The rump of a crawling toy gets a white ball tail, no more than 15 mm across. A child will pull it with 70 N along its axis and twist it with 0.34 N m, and it must not come off or turn.

It stands in a round recess in the trousers. Measured from the middle of the recess floor, the recess is 7.6 mm across at the floor and widens as if to 11.6 mm across 2 mm higher, but the trousers' skin ends it within 0.5 mm of the floor. The floor is 1.4 mm thick and has three openings in a row: a 2.4 mm square one in the middle, and one at 3.4 mm to each side, 2.2 mm along the row by 2.4 mm across it. The side openings run out past the floor's edge and are cut straight up through the sloping wall. The inside of the trousers is open at this stage, so a tool can reach the floor from behind. The fastener to use is the 2.2 × 9.5 mm tapping screw that the toy has elsewhere. Yearly quantity: 200,000.

One screw from inside holds the pull and leaves the ball clean. It passes 1.4 mm of floor, so 8.1 mm of it enters a pilot hole 9 mm deep; less the point of about 2 mm, some 6 mm bites.

A single screw would let the ball turn, so two pegs go through the side openings. At 3.45 mm from the axis each takes 0.34/0.0069 = 49.3 N. On a section of 1.9 by 2.3 mm that is 11 MPa in shear. Pushed halfway down the floor, 0.7 mm from the seat, each peg also bends: 34.5 N mm on 1.68 mm³ is 21 MPa. ABS, which yields at about 40 MPa, carries both. They reach 1.7 mm down, right through the floor, with chamfered ends to find the holes.

The ball is about 13.6 mm across its corners, with flat facets. It is cut flat where it sits, 5.7 mm below its centre. A ring-shaped hollow round the screw's boss takes out some of the bulk, and a rib across it carries the pegs.

Injection-moulded in white ABS, it parts at the widest ring of facets, with the core rising through the seat. The posts behind the pegs narrow with their draft to 1.86 mm along the row where the pegs begin, so pegs of 2 mm would leave an undercut of 0.07 mm in the hollow. The face of each peg that looks toward the screw is therefore set back by 0.1 mm, which makes the peg 1.9 mm wide and lets the core pass with 0.03 mm to spare.

The model, in build123d:

```python
"""Tail. A faceted ball, cored from its seat, and keyed to the trousers by two pegs.
The origin is the ball's centre, 5.7 mm above the middle of the recess floor; z points out of the recess, and the row of openings lies along x."""

import math
from build123d import *

RIB = 1.2
DRAFT = 0.6  # degrees, on bosses, wells and ribs
PLAY = 0.1
PILOT_D = 1.8
BOSS_D = 4.4
TAIL_R = 6.7
TAIL_SEAT = 5.7
TAIL_FLOOR = 1.4  # under the tail screw's head
TAIL_KEYS, TAIL_KEY = 3.4, (2, 2.3)  # two pegs beside the screw take the 0.34 N m of the toy torque test


def tan(degrees):
    return math.tan(math.radians(degrees))


def post(at, z0, z1, d):
    """A boss, pin or hole along z: d across at z0, and widening with the draft toward z1."""
    return Solid.make_cone(d / 2, d / 2 + abs(z1 - z0) * tan(DRAFT), abs(z1 - z0), Plane((at[0], at[1], z0), z_dir=(0, 0, z1 - z0)))


def block(x0, x1, y0, y1, z0, z1):
    return Solid.make_box(abs(x1 - x0), abs(y1 - y0), abs(z1 - z0), Plane((min(x0, x1), min(y0, y1), min(z0, z1))))


def drafted(face, z0, z1, angle=DRAFT):
    """The face at z0, extruded to z1 and narrowing with the draft."""
    return Solid.extrude_taper(face.moved(Pos(0, 0, z0)), (0, 0, z1 - z0), angle)


def rib(x0, x1, y0, y1, z0, z1):
    """A rib or slot of this size at z0, which narrows toward z1."""
    return drafted(Face.make_rect(abs(x1 - x0), abs(y1 - y0), Plane(((x0 + x1) / 2, (y0 + y1) / 2, 0))), z0, z1)


def lead_in(at, z, way, d, size=0.3):
    """The chamfer at the mouth of a hole that runs from z along way."""
    return Solid.make_cone(d / 2 + 2 * size, d / 2 - size, 3 * size, Plane((at[0], at[1], z - way * size), z_dir=(0, 0, way)))


def pilot(at, mouth, floor):
    """The cored hole for a tapping screw."""
    return post(at, floor, mouth, PILOT_D - 2 * abs(floor - mouth) * tan(DRAFT)).fuse(lead_in(at, mouth, math.copysign(1, floor - mouth), PILOT_D))


rings = [(-60, 9), (-40, 12), (-20, 14), (0, 15), (20, 14), (40, 12), (58, 8), (75, 4), (90, 1)]  # latitude, corners
corners = [Vector(TAIL_R + 0.1, 0, 0).rotate(Axis.Y, -up).rotate(Axis.Z, 360 * (k + i / 2) / count) for i, (up, count) in enumerate(rings) for k in range(count)]
with BuildPart() as tail:
    ConvexPolyhedron(corners, align=Align.NONE)
    split(bisect_by=Plane.XY.offset(-TAIL_SEAT))
    add(post((0, 0), 1.5, -TAIL_R, 6.3).cut(post((0, 0), -TAIL_R, 3, BOSS_D)), mode=Mode.SUBTRACT)
    add(rib(-TAIL_KEYS, TAIL_KEYS, -RIB / 2 - PLAY, RIB / 2 + PLAY, 2, -TAIL_SEAT))
    for x in (-TAIL_KEYS, TAIL_KEYS):
        near, far = x - math.copysign(TAIL_KEY[0] / 2 - 0.1, x), x + math.copysign(TAIL_KEY[0] / 2, x)  # the face toward the screw is set back, so that the core can leave
        peg = block(near, far, -TAIL_KEY[1] / 2, TAIL_KEY[1] / 2, -TAIL_SEAT - TAIL_FLOOR - 0.3, 1.2 - TAIL_SEAT)
        add([peg.chamfer(0.3, None, peg.edges().group_by(Axis.Z)[0]), rib(x - TAIL_KEY[0] / 2, x + TAIL_KEY[0] / 2, -TAIL_KEY[1] / 2 - PLAY, TAIL_KEY[1] / 2 + PLAY, 2, 1.2 - TAIL_SEAT)])
    add(pilot((0, 0), -TAIL_SEAT, 3.3), mode=Mode.SUBTRACT)

result = tail.part
```
